- Carries a rubber check valve in a pod's nitrogen port. The same piece must work with the valve on top or underneath.
- Datum: the piece's axis and mid-height.
- A rubber sleeve holds it: bore 20.6 mm up to 1.5 above the datum and 21.6 or more from 2.5 above it, with a ledge 4 below the datum that is open inside 18.4.
- A filter disc, 25 across, lies on it 4 above the datum.
- The valve is an umbrella 15 across and 1.3 high. Its 3.1 mm stem suits a wall 1.6 thick and ends in a barb 4.2 across and 1.5 long. It seals on a ring 13.8 to 14.6 across.
- Flow: 2.5 l/min of nitrogen. Washed, dried at 70 °C, no metal.
- 80,000 a year.

To take the valve either way up, the seat is a ring 8 mm high with its web at half height. That leaves 3.2 mm on each side, enough for the 1.3 mm umbrella to lift or for its barb.

Six 3 mm holes pass the gas. Their area is 42 mm², so 2.5 l/min flows at 41,700/42 = 1 m/s, with hardly any loss. They lie on a 4.3 mm radius and end at 5.8, which leaves 1.1 mm of flat web before the valve's sealing ring at 6.9. The 3 mm centre hole grips the stem.

The outside starts at 20.2 mm, reaches 20.8 within 0.6 mm of height and ends at 21: the lower edge enters the sleeve's 20.6 mm bore freely, and the wall above it stretches the rubber and seals. The upper rim supports the filter.

Polycarbonate moulds accurately and stands the dryer. At 80,000 a year a multi-cavity injection mould pays; its gate sits on the outside of the top edge, away from web and sleeve, and is cut flush, as a stub that stood up could pierce the filter.

CAD program (CadQuery, mm):

```python
"""Valve seat. Its rim carries the filter. The umbrella lies on its web in an inlet, and under it in an outlet."""

import cadquery as cq

CUP_R, CUP_BORE, CUP_H, WEB_T, STEM_R = 10.5, 9.2, 8, 1.6, 1.5  # valve seat: a ring with a web at half its height

cup = [(CUP_BORE + 0.1, CUP_H / 2), (CUP_BORE, WEB_T / 2), (STEM_R, WEB_T / 2)]
seat = (
    cq.Workplane("XZ")
    .polyline([
        (CUP_R - 0.4, -CUP_H / 2), (CUP_R - 0.1, 0.6 - CUP_H / 2), (CUP_R, CUP_H / 2),
        *cup, *[(r, -z) for r, z in reversed(cup)],
    ])
    .close()
    .revolve(360, (0, 0, 0), (0, 1, 0))
    .copyWorkplane(cq.Workplane("XY", origin=(0, 0, CUP_H / 2)))
    .polarArray(4.3, 0, 360, 6)
    .hole(2 * 1.5)
)

result = seat
```
